- Recess in the right side wall of an outdoor switchgear cabinet. It houses the switch's operating hub and the folded handle, and is part of the tamper-resistant enclosure (IEEE C57.12.28).
- Datum: centre of the wall's 298 × 192 mm opening; depths from the wall's outer face. The wall is 3.04 mm thick.
- Hub: 21 mm below centre. Its 19 mm hexagon lies 37 to 71 mm deep, with a 22.2 mm round neck behind. It turns, and the pocket takes none of its torque.
- Behind the pocket, the drive sleeve ends 81 mm deep.
- Position window: a snap-in plug for a 35 mm hole, 55.5 mm toward the cabinet's front and 58 mm below centre.
- Cover: hangs on a 6.35 mm pin across the pocket, 83 mm above centre and 10 mm deep. Shut, it reaches 32.7 mm deep.
- Folded handle: 244 × 122 × 40 mm.
- −40 to +40 °C, rain and condensation. 1,500 a year.

The floor's depth is set from both sides. The whole hexagon must stand free for the handle, so the floor lies deeper than 71 mm, and the drive sleeve behind it ends at 81 mm. I put the floor's front at 75 mm and its back at 78 mm, which leaves 4 and 3 mm. Between floor and shut cover there are then 42 mm for the 40 mm handle.

The pocket is a pan, laser cut and folded from 3.04 mm mild steel, as thick as the wall it continues. Inside it measures 298 × 192 mm, so its sides run flush with the opening's edges and its rim butts against the back of the wall for welding. Between the sides the corners close to 0.2 mm, ready to be welded shut. Where the bends meet at the floor, each corner keeps a notch 6 mm square, which the weld must fill too.

The hub's hole is 26 mm, 1.9 mm clear round the neck, so the turning hub doesn't rub. A 35 mm hole takes the window plug. Holes of 6.6 mm through both sides carry the cover's pin.

The model, in CadQuery:

```python
"""Right pocket.

The origin is in line with the centre of the wall's opening, on the back of the floor, 78 mm deep.
x points to the cabinet's front, y up and z into the cabinet.
"""

import math
import cadquery as cq

T = 3.04
BEND = 2 * T  # outside radius of a bend in 11 gauge
CORNER_GAP = 0.2
CLEAR = {6: 6.6, 8: 9, 10: 11, 12: 13.5}  # clearance holes
HALF_W = 1067
IN_X = HALF_W - T
POCKET_Y, POCKET_W, POCKET_H, POCKET_DEPTH = -157, 298, (630, 822), 78
POCKET_PIN = (HALF_W - 10, POCKET_H[1] - 13)
ROTOR_Y = -258
ROTOR_H = 410
HUB_H = 705
HUB_HOLE = 26
POINTER_R = 262
POINTER_ANGLE = 80
SIGHT_HOLE = 35


def polar(radius, angle):
    return radius * math.cos(math.radians(angle)), radius * math.sin(math.radians(angle))


def channel(wide, deep, length):
    """A U along y with its back on z = 0, open toward -z."""
    outside = (
        cq.Workplane("XY", origin=(0, 0, -deep))
        .box(wide, length, deep, centered=(True, True, False))
        .edges("|Y and >Z")
        .fillet(BEND)
    )
    inside = (
        cq.Workplane("XY", origin=(0, 0, -deep))
        .box(wide - 2 * T, length, deep - T, centered=(True, True, False))
        .edges("|Y and >Z")
        .fillet(BEND - T)
    )
    return outside.cut(inside)


HUB = (POCKET_Y - ROTOR_Y, HUB_H - ROTOR_H)
SHUT_TARGET = polar(POINTER_R, POINTER_ANGLE)


def pan(wide, high, deep):
    """A four-sided pan with closed corners, its back on z = 0, open toward -z."""
    walls = cq.Workplane("XY", origin=(0, 0, -deep))
    x_walls = (
        walls.pushPoints([(s * (wide - T) / 2, 0) for s in (-1, 1)])
        .rect(T, high)
        .extrude(deep - BEND)
    )
    y_walls = (
        walls.pushPoints([(0, s * (high - T) / 2) for s in (-1, 1)])
        .rect(wide - 2 * (T + CORNER_GAP), T)
        .extrude(deep - BEND)
    )
    return (
        channel(wide, deep, high - 2 * BEND)
        .union(channel(high, deep, wide - 2 * BEND).rotate((0, 0, 0), (0, 0, 1), 90))
        .union(x_walls)
        .union(y_walls)
    )


side = 1

middle, deep = sum(POCKET_H) / 2, POCKET_DEPTH - T

hub_hole = cq.Workplane("XY").center(0, HUB_H - middle).circle(HUB_HOLE / 2).extrude(-T)
sight_hole = (
    cq.Workplane("XY")
    .center(side * (HUB[0] - SHUT_TARGET[0]), ROTOR_H + SHUT_TARGET[1] - middle)
    .circle(SIGHT_HOLE / 2)
    .extrude(-T)
)
pin_holes = (
    cq.Workplane("YZ")
    .center(POCKET_PIN[1] - middle, IN_X - POCKET_PIN[0] - deep)
    .circle(CLEAR[6] / 2)
    .extrude(POCKET_W, both=True)
)

box = (
    pan(POCKET_W + 2 * T, POCKET_H[1] - POCKET_H[0] + 2 * T, deep)
    .cut(hub_hole)
    .cut(sight_hole)
    .cut(pin_holes)
)

result = box
```
